A toy puppy's left hind leg is made in two halves; this one joins it to the body. Datum: the wheel's axle at the plane between the halves, 8.5 mm above the floor; x backward, y toward the body, z up, in mm.

- Body shell, of ABS: an opening 9.1 wide at x -1.2, z 36.75 to 48.45, its corners cut by 2.2, its outer edge chamfered by 0.45 all round and its sides leaning in 3° above and below z 44, where two shells meet, with its outer face at y 5.5 and inner face at y 11.3. It is open at the top until a second shell closes it.
- Outer half: screw boss with pilot for a 2 x 6 screw at x -1.2, z 42.6; 2.1 socket at x 3, z 16.2.
- Wheel: 17 across, to y 5, then a 10 mm ratchet to y 6.9, on a 2 x 20 steel pin.
- Pawl: 1.7 thick, 2.55 hole, pivots at x 5.4, z 5.8. It must lift 20° but not turn over; it pushes with up to 45 N.
- Push: 70 N sideways at the wheel's foot.
- 100,000 a year.

70 N at the floor acts 51 mm below the middle of the body's opening, so the root carries 3.6 N m. A stub that fills the opening, 9 x 11.6 mm with cut corners, has about 150 mm³ and bears 24 MPa. ABS yields at about 42 and can be cemented to the shell.

Behind the shell the stub ends in a flange that stands 1.5 mm out above and below, so the leg goes in raised, drops into place and then cannot be pulled out. Crossed 1.2 mm ribs spread the load into the leg's 1.6 mm wall.

The leg's screw goes in through a 4.3 mm well along the stub, whose mouth ends up hidden inside the body.

At the paw a blind 1.98 mm bore grips the axle. The pawl turns on a moulded 2.4 mm pin: 45 N at 0.95 mm from its root gives 32 MPa. A 1.8 mm peg stops the pawl after 20°.

The model, in CadQuery:

```python
"""Left hind inner half.

Here x points backward from the waist's axis, y up from the floor, and z away from the body, from the plane between the halves.
The brief's datum lies at (24.2, 8.5, 0); its y is -z here, and its z is y.
"""

import math
import cadquery as cq


class Bead:
    """An egg-like body. Called with a point (along, across, deep), it tells about how far outside that lies."""

    def __init__(self, length, width, depth, full=(2, 2, 2, 2, 2), taper=(0, 0, 0)):
        self.length = length  # from its widest place to each end
        self.width = width  # half the width
        self.depth = depth  # to each side of its parting
        self.full = full  # toward each of those five: 2 is an ellipse, 3 is nearly square
        self.taper = taper  # how the width and the two depths grow along it

    def __call__(self, along, across, deep):
        run = min(max(2 * along / sum(self.length), -1.5), 1.5)
        u = abs(along / self.length[along > 0]) ** self.full[along > 0]
        v = abs(across / self.width / math.exp(self.taper[0] * run)) ** self.full[2]
        w = abs(deep / self.depth[deep > 0] / math.exp(self.taper[1 + (deep > 0)] * run)) ** self.full[3 + (deep > 0)]
        return ((u + v + w) ** 0.4 - 1) * (sum(self.length) + 2 * self.width + sum(self.depth)) / 6


THIN_WALL = 1.6
RIB = 1.2
DRAFT, SHUT_OFF = 0.6, 3  # the second where the halves of a mould shut on each other
FAR = 150  # beyond every piece
PLAY = 0.1  # a side, where one moulding is located in another
DOWEL = 2
SCREW_HOLE = 2.3
BOSS = 4.1
WELL, TOWER, TOWER_FLOOR = 4.3, 6.5, 1.6  # a sunk screw's recess, and the tube round it
PARTING = 52.5
TRACK = 53
# Three beads, each with its centre (x, height) and its lean
THIGH = (Bead((15, 13.2), 10.7, (5.3, 9.7), (2.1, 2.15, 2.1, 3, 2.1)), 23.4, 48.6, -1)
SHANK = (Bead((12, 14.5), 8.2, (8.3, 8.3), (2.1, 2.3, 2.1, 2.1, 2.1), (-0.03,) * 3), 27.2, 24.7, 10.5)
PAW = (Bead((8.5, 12.2), 14, (12, 12), (2.45, 2.1, 2.1, 2.1, 2.1)), 24.2, 11.2, 0)
STUB_X, SEAT, FLANGE = 23, 21, 15.2  # the x of its stub; how far its seat and its flange lie from the puppy's middle plane
STUB_W, STUB_UP, STUB_DOWN, STUB_CORNER, STUB_FLARE = 9, 4.4, 7.2, 2.2, 0.4  # ten-sided, from the parting of the body's shells; 24 MPa with 70 N at the wheel
STUB_PAD, STUB_LIP, STUB_FLANGE_T, STUB_PLAY, STUB_END_PLAY = (1.2, 1.7), 1.5, 2.2, 0.05, 0.15  # the pad's rim at its sides and ends
LEG_PIN_LONG = 3
WHEEL_D, WHEEL_W, WHEEL_PLAY = 17, 10, 0.6
AXLE_D, AXLE_LONG = 2, 20  # ISO 2338
RATCHET_TIP = 5
RATCHET_W = 1.9
PAWL_AT = (5.4, 5.8)
PAWL_EYE = 4.4
PAWL_PIN = 2.4
PAWL_BACK, PAWL_LIFT, PAWL_STOP = (-0.6, 2.1), 20, 1.8  # where its back meets its eye; the peg that keeps it from turning over
PAWL_BROW = 1
SNUG = 0.02
RATCHET_FACE = -WHEEL_W / 2 - RATCHET_W

AXLE_AT = (PAW[1], WHEEL_D / 2)
SCREW_AT = (STUB_X, PARTING + (STUB_UP - STUB_DOWN) / 2)
PIVOT_AT = (AXLE_AT[0] + PAWL_AT[0], AXLE_AT[1] + PAWL_AT[1])


def sin(degrees):
    return math.sin(math.radians(degrees))


def cos(degrees):
    return math.cos(math.radians(degrees))


def tan(degrees):
    return math.tan(math.radians(degrees))


def spot(reach, centre, way):
    """Where a ray from the centre leaves the body, and the normal there."""
    def on_ray(t):
        return [c + t * v for c, v in zip(centre, way)]
    near, far = 0.2, 1.8
    for _ in range(6):
        middle = (near + far) / 2
        near, far = (middle, far) if reach(*on_ray(middle)) < 0 else (near, middle)
    inner, outer = reach(*on_ray(near)), reach(*on_ray(far))
    x, y, z = on_ray(near + (far - near) * inner / (inner - outer))
    steps = ((0.3, 0, 0), (0, 0.3, 0), (0, 0, 0.3))
    return (x, y, z), [reach(x + i, y + j, z + k) - reach(x - i, y - j, z - k) for i, j, k in steps]


def under(reach, centre, way, inset):
    """That place, moved in by a wall."""
    place, normal = spot(reach, centre, way)
    depth = inset / math.hypot(*normal)
    return cq.Vector(*(p - n * depth for p, n in zip(place, normal)))


def faired(rings, within):
    """One smooth skin over rings of points; the first and the last ring are its poles."""
    rings = [rings[0][:1] * len(rings[0]), *rings[1:-1], rings[-1][:1] * len(rings[0])]
    face = cq.Face.makeSplineApprox([points + points[:1] for points in rings], tol=within, minDeg=3, maxDeg=3)
    block = cq.Solid.makeBox(2 * FAR, 2 * FAR, 2 * FAR, cq.Vector(-FAR, -FAR, -FAR))
    return min(block.split(face).Solids(), key=lambda piece: piece.Volume())  # the piece within the skin


def skin(bead, x, y, lean, inset=0, seam=-90, around=40, within=0.03):
    """A bead that stands in the XY plane and leans toward +x."""
    def reach(a, b, c):
        return bead((a - x) * sin(lean) + (b - y) * cos(lean), (a - x) * cos(lean) - (b - y) * sin(lean), c)

    a, b, c = bead.width, sum(bead.length) / 2, sum(bead.depth) / 2
    turns = [seam + 360 * k / around for k in range(around)]
    count = 3 * around // 4
    rings = []
    for k in range(count + 1):
        rise = -90 + 180 * k / count
        ways = [(a * cos(rise) * cos(turn), b * cos(rise) * sin(turn), c * sin(rise)) for turn in turns]
        rings.append([under(reach, (x, y, 0), way, inset) for way in ways])
    return faired(rings, within * (2 if inset else 1))


def leg_beads(inset=0):
    first, *others = [skin(*bead, inset=inset) for bead in (THIGH, SHANK, PAW)]
    return cq.Workplane(obj=first.fuse(*others))


def peg(at, d, tip, root, draft=DRAFT):
    """A boss, pin or hole along z: d across at its tip, and wider by its draft toward its root."""
    high, start, way = abs(root - tip), cq.Vector(*at, tip), cq.Vector(0, 0, math.copysign(1, root - tip))
    if draft:
        return cq.Workplane(obj=cq.Solid.makeCone(d / 2, d / 2 + high * tan(draft), high, start, way))
    return cq.Workplane(obj=cq.Solid.makeCylinder(d / 2, high, start, way))


def rib(at, long, wide, tip, root):
    """A rib along z: of this size at its tip, and wider by its draft toward its root."""
    grow = 2 * abs(root - tip) * tan(DRAFT)
    return (
        cq.Workplane("XY", origin=(*at, tip))
        .rect(long, wide)
        .workplane(offset=root - tip)
        .rect(long + grow, wide + grow)
        .loft(ruled=True)
    )


def stub_outline(z, sides=0, ends=0):
    """The section of a leg's stub, grown at its sides and at its ends; its flanks lean, for the shells' moulds shut off there."""
    w, up, down, corner = STUB_W / 2 + sides, STUB_UP + ends, STUB_DOWN + ends, STUB_CORNER + 0.6 * sides
    half = [(w - corner, -down), (w - (down - corner) * tan(SHUT_OFF), corner - down), (w, 0), (w - (up - corner) * tan(SHUT_OFF), up - corner), (w - corner, up)]
    outline = [*half, *((-x, y) for x, y in half[::-1])]
    return cq.Wire.makePolygon([cq.Vector(x, y, z) for x, y in outline], close=True)


def stub_prism(*sections):
    """A stub or its seat through these sections: how much each is grown, and its z."""
    return cq.Workplane(obj=cq.Solid.makeLoft([stub_outline(z, more, more) for more, z in sections], True))


def pad_outline(z):
    pad = cq.Face.makeFromWires(stub_outline(z, *STUB_PAD))
    return pad.fillet2D(3, [corner for corner in pad.Vertices() if abs(corner.Y) > 1])


def pawl_stop_at():
    """The peg stands clear of the pawl's back by the pawl's lift."""
    nose = cq.Vector(-PAWL_AT[0], PAWL_BROW, 0)
    along = (cq.Vector(*PAWL_BACK, 0) - nose).normalized()
    centre = nose + along * 1.1 + cq.Vector(0, 0, 1).cross(along) * (PAWL_STOP / 2)
    return (
        PIVOT_AT[0] + centre.x * cos(PAWL_LIFT) + centre.y * sin(PAWL_LIFT),
        PIVOT_AT[1] + centre.y * cos(PAWL_LIFT) - centre.x * sin(PAWL_LIFT),
    )


def leg_room():
    """The hollow of a leg, with the well of its wheel."""
    r = RATCHET_TIP + 0.5
    ratchet = (
        cq.Workplane("XY", origin=(0, 0, RATCHET_FACE - 0.2))
        .moveTo(-r, -2 * RATCHET_TIP)
        .lineTo(r, -2 * RATCHET_TIP)
        .lineTo(r, 0)
        .threePointArc((0, r), (-r, 0))
        .close()
        .extrude(0.2 - RATCHET_FACE)
    )
    well = (
        cq.Workplane("XY")
        .sphere(WHEEL_D / 2 + WHEEL_PLAY)
        .intersect(cq.Workplane("XY").box(2 * WHEEL_D, 2 * WHEEL_D, WHEEL_W + 0.8))
        .union(ratchet)
    )
    return leg_beads(THIN_WALL).union(well.translate((*AXLE_AT, 0)))


def inner_leg_outside():
    seat, flange = SEAT - TRACK / 2, FLANGE - TRACK / 2
    root = seat + STUB_PLAY
    # between a pad and a flange
    pad = cq.Solid.extrudeLinear(pad_outline(root), cq.Vector(0, 0, 0.5 - root), -DRAFT)
    lip = cq.Solid.extrudeLinear(
        cq.Face.makeFromWires(stub_outline(flange - STUB_FLANGE_T, -PLAY, STUB_LIP)),
        cq.Vector(0, 0, STUB_FLANGE_T - STUB_END_PLAY),
    )
    stub = (
        cq.Workplane(obj=pad)
        .union(stub_prism((0, flange - 1), (0, root - STUB_FLARE), (STUB_FLARE, root)))
        .union(cq.Workplane(obj=lip))
    )
    return (
        leg_beads()
        .union(stub.translate((STUB_X, PARTING, 0)))
        .cut(peg(SCREW_AT, WELL, -TOWER_FLOOR, -15))
        .cut(peg(SCREW_AT, SCREW_HOLE, 1, -TOWER_FLOOR, 0))
    )


def inner_leg_inside():
    posts = (
        # crossed ribs spread the stub's load
        peg(SCREW_AT, TOWER, 0, -15)
        .union(rib(SCREW_AT, 30, RIB, 0, -15))
        .union(rib(SCREW_AT, RIB, 24, 0, -15))
        .union(peg(SHANK[1:3], BOSS - 0.7, 0, -15))
        .union(peg(SHANK[1:3], DOWEL, LEG_PIN_LONG, 0, 0).faces(">Z").edges().chamfer(0.3))
        .union(peg(AXLE_AT, BOSS, RATCHET_FACE - 0.2, -15))
        .union(peg(PIVOT_AT, PAWL_EYE - 0.8, RATCHET_FACE - 0.2, -15))
        .union(peg(PIVOT_AT, PAWL_PIN, -WHEEL_W / 2 - 0.3, RATCHET_FACE - 0.2, 0))
        .union(peg(pawl_stop_at(), PAWL_STOP, -WHEEL_W / 2 - 0.35, -15))
    )
    above = cq.Workplane("XY").box(2 * FAR, 2 * FAR, FAR, centered=(True, True, False))
    return (
        leg_room()
        .union(above)
        .cut(posts)
        .union(peg(AXLE_AT, AXLE_D - SNUG, -AXLE_LONG / 2 - 0.15, 0, 0))
    )


# A moulded shell: the body that the cavity forms, less the one that the core forms.
result = inner_leg_outside().cut(inner_leg_inside())
```
